Six screw heads stand on the face of a robot joint's bearing, right beside the next link as it turns. They need a cover that also keeps cleaning cloths and splashes away.

- Datum: joint axis, z from the bearing's front face outward.
- Bearing's outer ring: steel, 80 across, standing still, free on its outside for 16 mm behind z 0.
- Screw heads: 5.5 across and 3 high, on a 74 mm circle.
- The turning output is 63 across beyond z 5.5. The next link, 70 across, begins at z 7.5.
- No room for further screws. It must stay on while the joint warms from 20 to 60 °C.
- 360 a year.

With no room for screws, the ring holds by a press fit on the bearing. Its bore is 79.91 mm on an 80 mm ring and reaches 4 mm over it. The stress is at most 0.09 / 80 × 69,000 = 78 N/mm², well within 6061-T6.

Warmth loosens it, since aluminium grows more than steel: 11.5 × 10⁻⁶ × 80 × 40 = 0.037 mm. That leaves 0.05 mm of grip at 60 °C.

The end wall starts 3.3 mm in front of the bearing, 0.3 mm clear of the screw heads, and ends at z 7, half a millimetre short of the turning link. Its 63.6 mm bore leaves 0.3 mm round the output, too narrow for a cloth. The outside is 83.5 mm with a 1 mm chamfer. It is turned and anodised black.

The model, in CadQuery:

```python
"""Large guard ring."""

import cadquery as cq

CASE_FLANGE = 4
GUARD_PRESS = 0.09

# z = 0 is the housing's front face, +z points to the cap
od = 82  # housing
spigot = 63  # output flange, and the socket that takes one
ring_od = 80  # crossed roller bearing
ring_m = 3
ring_w = 16
flex_t = 2.5  # flexspline's flange
spline_w = 7

flex_z = -CASE_FLANGE - flex_t
ring_z = flex_z - ring_w
spline_z = ring_z - 0.5
out_z = spline_z - spline_w


def make_guard_ring():
    """Grips the bearing's outer ring and covers its screw heads. The bearing's front face lies at z = ring_z, which is -22.5 on the large joint, and outward is -z."""
    grip, lip = ring_od - GUARD_PRESS, out_z + 0.5
    top = ring_z + 4
    seat = ring_z - ring_m - 0.3
    return (
        cq.Workplane("XY", origin=(0, 0, lip))
        .circle((od + 1.5) / 2)
        .extrude(top - lip)
        .faces("<Z")
        .edges()
        .chamfer(1)
        .faces(">Z")
        .workplane()
        .cboreHole(spigot + 0.6, grip, top - seat)
        .faces(">Z")
        .edges(cq.selectors.RadiusNthSelector(0))
        .chamfer(0.3)
    )


result = make_guard_ring()
```
